Emergency stop of a lawn robot: a large key that anyone can hit with hand or foot.

Datum: z = 0 on the deck; x forward, y = 0 on the centre line.
- Hinge: open cradles 2.4 mm thick at y ±7, ±21 and ±35, seat 5 mm across, axis at x 17, z 7; side stops at y ±42.4
- Panel round the key, z 9.5 to 12: opening from x −42.7 to 9.7, y ±50.3
- Two springs, 11 mm outside, at (−17, ±28), from the deck to z 23.5
- Two magnets, 8 × 5 mm, at (−32, ±13): lower faces at z 4.5 at rest, about 3.7 lower when pressed
- It must trip wherever it is pressed, and survive 200 N
- Easily seen; full sun and rain
- 20,000 a year

A key guided straight down can jam when hit at a corner. This one swings on a knuckle, 4.6 mm thick and 84 long, along its whole front edge. Slots in the tongue behind the knuckle clear the cradles. If all 200 N land on the hinge, six cradles share it at 200 / (6 × 2.4 × 4.6) = 3 MPa.

The cradles are open above, so the panel has to hold the key down. A flange 2 mm wide runs round the key and rests under the panel's edge, which also sets the height at rest. The lower rim stands 4.5 mm above the deck; when the rear edge lands there, the key has swung 4.4° and the deck takes the force.

Inside the cap, whose top is 2.5 mm thick, two bosses hold the magnets level with the rim, each tied to the front wall by a rib. Short pegs centre the springs. Red ASA keeps its colour in the sun. The tool parts under the flange, through the knuckle's axis.

The model, in CadQuery:

```python
"""Stop key. Swings on a knuckle along its whole front edge, so that it trips wherever it is pressed; its magnets work the Hall sensors through the deck.
Heights are the mower's: the deck lies at z = 203 here, not at 0."""

import cadquery as cq

INSIDE_R = 1.2
DRAFT = 0.02  # per mm of depth, in the magnets' pockets: a little over 1 degree
FINE_DRAFT = 0.01  # on ribs, bosses and guides
ROOT_R = 0.6  # at roots where a larger radius would sink on a face that shows, or has no room
CONSOLE_Z = 215
CONSOLE_WALL = 2.5
KEY = [(-42, -49.6, 19), (9, -49.6, 7), (9, 49.6, 7), (-42, 49.6, 19)]
KEY_TOP, KEY_RIM = 229, 207.5
KEY_HINGE, KNUCKLE_D, KNUCKLE_Y, KEY_CRADLES = (17, 210), 4.6, 42, (7, 21, 35, 43.6)
KEY_SPRINGS, KEY_MAGNETS = [(-17, -28), (-17, 28)], [(-32, -13), (-32, 13)]
KEY_MAGNET = (8, 5)  # south pole down: 25 mT at its sensor with the key up, 39 at half the stroke, 66 pressed
KEY_SPRING = (11, 0.8)
SPRING_SEAT = KEY_SPRING[0] - 2 * KEY_SPRING[1] - 0.6


def outline(z, grow=0):
    """The key's outline at height z, moved outward by grow."""
    (x0, y0, r0), (x1, y1, r1) = KEY[0], KEY[2]
    x0, y0, r0 = x0 - grow, y0 - grow, r0 + grow
    x1, y1, r1 = x1 + grow, y1 + grow, r1 + grow
    return (
        cq.Workplane("XY", origin=(0, 0, z))
        .moveTo(x0 + r0, y0)
        .lineTo(x1 - r1, y0)
        .tangentArcPoint((x1, y0 + r1), relative=False)
        .lineTo(x1, y1 - r1)
        .tangentArcPoint((x1 - r1, y1), relative=False)
        .lineTo(x0 + r0, y1)
        .tangentArcPoint((x0, y1 - r0), relative=False)
        .lineTo(x0, y0 + r0)
        .tangentArcPoint((x0 + r0, y0), relative=False)
        .close()
        .val()
    )


def drafted(*levels):
    """A solid on that outline through levels (z, grow)."""
    return cq.Workplane(obj=cq.Solid.makeLoft([outline(z, grow) for z, grow in levels], True))


def peg(at, d, tip, root, draft=FINE_DRAFT):
    """A boss or core pin, d across at z = tip and wider toward z = root."""
    height = abs(root - tip)
    return cq.Solid.makeCone(
        d / 2, d / 2 + draft * height, height, cq.Vector(at[0], at[1], tip), cq.Vector(0, 0, 1 if root > tip else -1)
    )


def rib(x0, x1, y, thick, tip, root, draft=FINE_DRAFT):
    """A straight rib along x, thick at z = tip and thicker toward z = root."""
    grow = draft * (root - tip)
    return (
        cq.Workplane("XY", origin=((x0 + x1) / 2, y, tip))
        .rect(x1 - x0, thick)
        .workplane(offset=root - tip)
        .rect(x1 - x0 + 2 * grow, thick + 2 * grow)
        .loft(ruled=True)
    )


(hinge, foot), flange, under = KEY_HINGE, CONSOLE_Z - CONSOLE_WALL, KEY_TOP - 2.5
d, height = KEY_MAGNET
front = KEY[1][0]

key = drafted((KEY_RIM, -0.1), (foot, 0), (CONSOLE_Z + 5, -0.15), (KEY_TOP - 1, -4.5), (KEY_TOP, -6))
key = key.union(drafted((foot, 2), (flange, 2)))
# the roots of the flange, above and below
key = key.edges(
    cq.selectors.BoxSelector(
        (KEY[0][0] - 0.5, KEY[0][1] - 0.5, foot - 0.1),
        (KEY[2][0] + 0.5, KEY[2][1] + 0.5, flange + 0.1),
        boundingbox=True,
    )
).fillet(ROOT_R)

# the tongue to the knuckle is thinner where the lid's cradles stand
slots = (
    cq.Workplane("XY", origin=(0, 0, foot - 2))
    .pushPoints([(hinge - 2.5, side * y) for y in KEY_CRADLES[:-1] for side in (-1, 1)])
    .rect(5, 3.4)
    .extrude(2)
)
tongue = (
    cq.Workplane("XY", origin=(front - 1, -KNUCKLE_Y, foot - 1.9))
    .box(hinge - front + 1, 2 * KNUCKLE_Y, KNUCKLE_D / 2 + 1.9, centered=False)
    .cut(slots)
)
knuckle = cq.Workplane("XZ").center(hinge, foot).circle(KNUCKLE_D / 2).extrude(KNUCKLE_Y, both=True)
key = key.union(tongue).union(knuckle)

# inside: the magnets' bosses, a rib from each, and the seats of the springs
room = drafted((KEY_RIM - 1, -2.2), (CONSOLE_Z + 4.3, -2.5), (under, -6.2))
room = room.faces(">Z").edges().fillet(INSIDE_R)
for x, y in KEY_MAGNETS:
    room = room.cut(peg((x, y), d + 2.8, KEY_RIM, KEY_TOP))
    room = room.cut(rib(x, front, y, 1.6, foot + 2, KEY_TOP))
for at in KEY_SPRINGS:
    seat = cq.Workplane(obj=peg(at, SPRING_SEAT, under - 3, KEY_TOP))
    room = room.cut(seat.cut(peg(at, SPRING_SEAT - 3.4, KEY_TOP, under - 4)))

# their roots under the top
roots = []
for x, y in KEY_MAGNETS + KEY_SPRINGS:
    near = cq.selectors.BoxSelector((x - d, y - d, under - 0.1), (front, y + d, under + 0.1), boundingbox=True)
    roots += room.edges(near).vals()
key = key.cut(room.newObject(roots).fillet(ROOT_R))

# the magnets' pockets, and the cores above them
for at in KEY_MAGNETS:
    key = key.cut(peg(at, d + 0.1, KEY_RIM + height, KEY_RIM - 1, DRAFT))
    key = key.cut(peg(at, d - 1.2, under - 0.2, KEY_RIM))

result = key
```
